Under each wing of a drone, this fitting joins a rotor boom and a landing leg to the wing and smooths the air round them; 120 are needed a year, and low mass counts. From the boom's axis, with x forward, the 25 mm boom runs forward from x = 132 and must not turn, a 22 mm leg comes up at x = 65 to 14 mm below the axis, and the wing's chord line lies 11 mm above it with the leading edge at x = 118; four M3 screws go up into the wing at x = 14 and −34, y = ±9, an M4 screw comes down at x = 40, and motor leads drop through a 28 × 18 mm slot at x = 94 into the boom. The rotor lifts with 50 N at x = 364, and one leg may take the whole 80 N weight on landing. Both tubes are bonded into their sockets with epoxy, which also holds the boom when the rotor tilts and pulls forward.

Sockets, streamlined skin and cable room in one piece call for powder printing in PA12. The skin is 2 mm thick, and only the sockets, screw columns and ends are built up.

The boom sits 96 mm deep, from x = 132 to 228. The rotor's 50 N acts 136 mm beyond the mouth, so the socket's inner end holds 50 × 136 / 96 = 71 N and its mouth 121 N. A shallower socket would raise both. A 4 mm key on its floor enters a notch in the boom and stops it turning.

The leg has a 34 mm deep socket in a 27 mm column. A flange closes the shell under the wing, so that the section stays stiff against the rotor's lift, with an opening round the cable slot. The top is cut to the wing's shape and laps over the leading edge. Two 5 mm holes let powder out of the closed space round the boom socket.

The part in FreeCAD (millimetres):

```python
"""Boom fairing. Takes the boom and the leg, hooks over the leading edge and is screwed under the wing."""

import math
import FreeCAD as App
import Part
from FreeCAD import Vector

BOND = 0.15
SOCKET = 0.3
KEY = (4, 6)
M3_CLEAR = 3.4
M4_INSERT = 5
SEAM_DRAFT = math.tan(math.radians(2))
WING_Z, TRAILING_X, ROOT_CHORD = 235, -142, 260
ROOT_Y = 100
JOINT_Y = 440
EDGE = 1.05
WING_FOIL = {1: (0.074, 0.145), -1: (0.048, 0.065)}  # upper and lower side: crest by chord, slope of the trailing wedge
WEDGE = 56  # straight run ahead of the trailing edge
SPAR = (40, 3.5, 25, 22)
BOOM_Y, BOOM_Z, BOOM_D, BOOM_X = 410, 224, 25, (132, 348)
FAIRING_ROWS = ((-66, 8, 3, 9, 2), (-24, 19, 19, 15, 2.5), (18, 22, 24, 18, 2.6), (60, 23, 26, 22, 2.6),
                (102, 23, 26, 26, 2.6), (144, 23, 25, 27, 2.5), (186, 21, 22, 23, 2.3), (228, 17, 17, 17, 2))
FAIRING_WALL, FAIRING_SEAT = 2, -6
FAIRING_SCREWS = [(x, y) for x in (14, -34) for y in (9, -9)]
CABLE_SLOT = (94, 28, 18)  # in the lower skin: x, length, width
LEG_X = 65
LEG_D = 22
LEG_TOP = 210
X = Vector(1, 0, 0)
Z = Vector(0, 0, 1)


def block(x, y, z):
    """A box between the limits x, y and z."""
    return Part.makeBox(x[1] - x[0], y[1] - y[0], z[1] - z[0], Vector(x[0], y[0], z[0]))


def boss(start, along, d, length):
    return Part.makeCylinder(d / 2, length, Vector(*start), along)


def lead_in(start, along, d, size=0.5):
    return Part.makeCone(d / 2 + size, d / 2, size, Vector(*start), along)


def boom_key(x, d):
    """On the floor of a socket, with x from and to: it clocks the notched end of a boom"""
    return block(x, (-KEY[0] / 2, KEY[0] / 2), (d / 2 - 1.5, d / 2 + 1))


def curve(points, tangents):
    """A cubic spline through points at equal parameter steps, with the full end tangents."""
    last = len(points) - 1
    poles = [points[0], points[0] + tangents[0] * (1 / 3), *points[1:-1],
             points[-1] - tangents[1] * (1 / 3), points[-1]]
    for _ in range(60):  # settles the inner poles until the spline meets every point
        for k in range(1, last):
            before = 1 / 4 if k == 1 else 1 / 6
            after = 1 / 4 if k == last - 1 else 1 / 6
            rest = points[k] - poles[k] * before - poles[k + 2] * after
            poles[k + 1] = rest * (1 / (1 - before - after))
    spline = Part.BSplineCurve()
    spline.buildFromPolesMultsKnots(poles, [4] + [1] * (last - 1) + [4],
                                    [float(k) for k in range(last + 1)], False, 3)
    return spline.toShape()


def arch(rows, k, side, inset=0.0):
    """Row k's upper or lower half, from left to right, inset square to the surface."""
    def spot(row, t):
        x, half, below, above, n = row
        r = (abs(math.cos(t)) ** n + abs(math.sin(t)) ** n) ** (-1 / n)
        z = (above if side > 0 else -below) * r * math.sin(t)
        return Vector(x, (half - SEAM_DRAFT * abs(z)) * r * math.cos(t), z)

    points = []
    for t in (math.pi * i / 12 for i in range(13)):
        along = spot(rows[k], t + 1e-3) - spot(rows[k], t - 1e-3)
        along.normalize()
        out = Vector(0, along.z * side, -along.y * side)
        run = spot(rows[min(k + 1, len(rows) - 1)], t) - spot(rows[max(k - 1, 0)], t)
        points.append(spot(rows[k], t) - out * (inset * math.hypot(1, run.dot(out) / run.x)))
    rise = points[6].z * math.pi / 12
    return curve(points, [Vector(0, -SEAM_DRAFT * abs(rise), way * rise) for way in (1, -1)])


def hull(rows, inset=0.0):
    wires = [Part.Wire([arch(rows, k, 1, inset), arch(rows, k, -1, inset)]) for k in range(len(rows))]
    return Part.makeLoft(wires, True, False, False, 8)


def ordinate(s, chord, crest, slope):
    """Height of one side at s behind the nose: a NACA nose up to the crest at 30%, a blend, and the straight wedge."""
    naca = lambda u: 0.2969 * math.sqrt(u) - 0.126 * u - 0.3516 * u ** 2 + 0.2843 * u ** 3 - 0.1015 * u ** 4
    front, back = 0.3 * chord, chord - WEDGE
    if s <= front:
        return crest * chord * naca(s / chord) / naca(0.3)
    if s >= back:
        return EDGE + slope * (chord - s)
    t = (s - front) / (back - front)
    return crest * chord * (1 + 2 * t) * (1 - t) ** 2 + (EDGE + slope * WEDGE) * t * t * (3 - 2 * t) + slope * (back - front) * t * t * (1 - t)


def foil_points(y, nose, chord, foil, side, inset=0.0):
    """One side of a section at y, from the nose to the trailing edge."""
    points = [Vector(nose - inset, y, 0)]
    for s in (chord * (i / 16) ** 2 for i in range(1, 17)):
        low, z, high = (ordinate(s + step, chord, *foil[side]) for step in (-0.01, 0, 0.01))
        lean = math.atan((high - low) / 0.02)
        back = inset * math.sin(lean) if s < chord - WEDGE else 0
        down = inset * math.cos(lean) if s < chord - WEDGE else inset / math.cos(lean)
        points.append(Vector(nose - s - back, y, side * (z - down)))
    return points


def panel_body(inset=0.0):
    """The inner wing panel's solid, which has the same section all along."""
    sides = [foil_points(ROOT_Y, TRAILING_X + ROOT_CHORD, ROOT_CHORD, WING_FOIL, side, inset) for side in (1, -1)]
    edges = []
    for points in sides:
        spline = Part.BSplineCurve()
        spline.interpolate(Points=points, Parameters=[float(i) for i in range(len(points))])
        edges.append(spline.toShape())
    upper, lower = edges
    trailing = Part.LineSegment(sides[0][-1], sides[1][-1]).toShape()
    return Part.Face(Part.Wire([upper, trailing, lower])).extrude(Vector(0, JOINT_Y - ROOT_Y, 0))


def cable_slot(grow, z):
    """The slot's room between the limits z, with round corners."""
    x, length, width = CABLE_SLOT
    slot = block((x - length / 2 - grow, x + length / 2 + grow), (-width / 2 - grow, width / 2 + grow), z)
    corners = [e for e in slot.Edges if e.BoundBox.ZLength > 1]
    return slot.makeFillet(5 + grow, corners)


front, stop, socket = FAIRING_ROWS[-1][0], BOOM_X[0], LEG_TOP - BOOM_Z

# closes the shell under the wing, against the rotor's lift
flange = panel_body().translated(Vector(0, -BOOM_Y, WING_Z - BOOM_Z - FAIRING_WALL - 0.5))
flange = flange.common(block((-50, TRAILING_X + ROOT_CHORD - 4), (-30, 30), (-30, WING_Z - BOOM_Z - 3)))
flange = flange.cut(cable_slot(2.5, (-30, 30)))

# what stays solid inside the shell
core = block((FAIRING_ROWS[0][0] - 1, -48), (-30, 30), (-30, 30)).multiFuse([
    block((front - 8, front + 1), (-30, 30), (-30, 30)),
    block((stop - 3, stop), (-30, 30), (-30, 30)),
    boss((stop, 0, 0), X, BOOM_D + 3.5, front - stop),
    *[boss((x, y, -30), Z, 10, 60) for x, y in [*FAIRING_SCREWS, (SPAR[0], 0)]],
    flange,
])
for z in (-18.5, 19):  # powder leaves here
    core = core.cut(boss((stop - 4, 0, z), X, 5, 5))

holes = [
    boss((stop, 0, 0), X, BOOM_D + SOCKET, front),
    boss((stop - 4, 0, 0), X, BOOM_D - 2.5, 5),
    boss((LEG_X, 0, socket), -Z, LEG_D + SOCKET, 40),
    boss((LEG_X, 0, socket), Z, LEG_D - 3, 30),
]
for mouth, way, d in (((front, 0, 0), -X, BOOM_D), ((LEG_X, 0, socket - 34), Z, LEG_D)):
    holes.append(lead_in(mouth, way, d + SOCKET))
holes.append(boss((SPAR[0], 0, 5), -Z, M4_INSERT, 20))
for x, y in FAIRING_SCREWS:
    holes.append(boss((x, y, FAIRING_SEAT), Z, M3_CLEAR, 20))
    holes.append(boss((x, y, FAIRING_SEAT), -Z, 6.5, 30))

fairing = hull(FAIRING_ROWS)
fairing = fairing.cut(hull(FAIRING_ROWS, FAIRING_WALL).cut(core))
fairing = fairing.fuse(boss((LEG_X, 0, socket - 34), Z, LEG_D + 5, 54))
fairing = fairing.cut(panel_body(-BOND).translated(Vector(0, -BOOM_Y, WING_Z - BOOM_Z)))
for hole in holes:
    fairing = fairing.cut(hole)
fairing = fairing.fuse(boom_key((stop - 2, stop + KEY[1]), BOOM_D)).removeSplitter()

result = fairing
Part.show(result)
```
